At the back of a folding climbing machine, one leg of 15 x 30 mm tube comes down onto the middle of this part, 14 degrees off vertical. The part joins two foot tubes of 38 mm outside diameter, one from each side, whose inner ends stop 2 mm from the middle and whose straights run out to 240 mm. Each foot tube has a fore-and-aft hole for an M8 bolt 70 mm from the middle. A foot touches the floor 396 mm out and 141 mm behind, and carries up to 320 N in use, or is held down with about 610 N when a handle is load-tested; both loads bend and twist the joint. The feet must come off with hand tools. We build 30,000 machines a year, for dry rooms.

A plain round tube takes both foot tubes and leaves its top free for the leg's weld. I use 44 x 2.6 mm tube in S355 steel, sawn, drilled and powder coated. The 38.8 mm bore lets the 38 mm tubes slide in after coating.

At 260 mm long, it holds 128 mm of each foot tube. The foot's lever beyond the mouth is 266 mm: 610 N x 266 = 162 Nm, which the overlap takes as about 1.3 kN at the foot tube's inner end and, with the foot's own 610 N added, about 1.9 kN at the mouth. Under the leg the moment is 610 x 396 = 242 Nm, or 73 MPa on 3,300 mm³.

The 8.5 mm bolt holes, 70 mm each side of the middle, run fore and aft. They lie at mid height, where bending stress is least, and their bolts stop the foot tubes from twisting or pulling out.

The part in OpenSCAD (millimetres):

```openscad
// Rear sleeve. z runs along the tube, across the machine, from its middle; x runs fore and aft.

$fn = 96;

SIDES = [-1, 1];
M8_HOLE = 8.5;
SLEEVE = [44, 2.6];
BASE_BOLT_Y = 70;
REAR_SLEEVE = 260;

length = REAR_SLEEVE;
d = SLEEVE[0];
wall = SLEEVE[1];

module tube() {
    linear_extrude(height = length, center = true)
        difference() {
            circle(d = d);
            circle(r = d / 2 - wall);
        }
}

// Cross holes through both walls
module holes() {
    for (s = SIDES)
        translate([0, 0, s * BASE_BOLT_Y])
            rotate([0, 90, 0])
                cylinder(d = M8_HOLE, h = 60, center = true);
}

difference() {
    tube();
    holes();
}
```
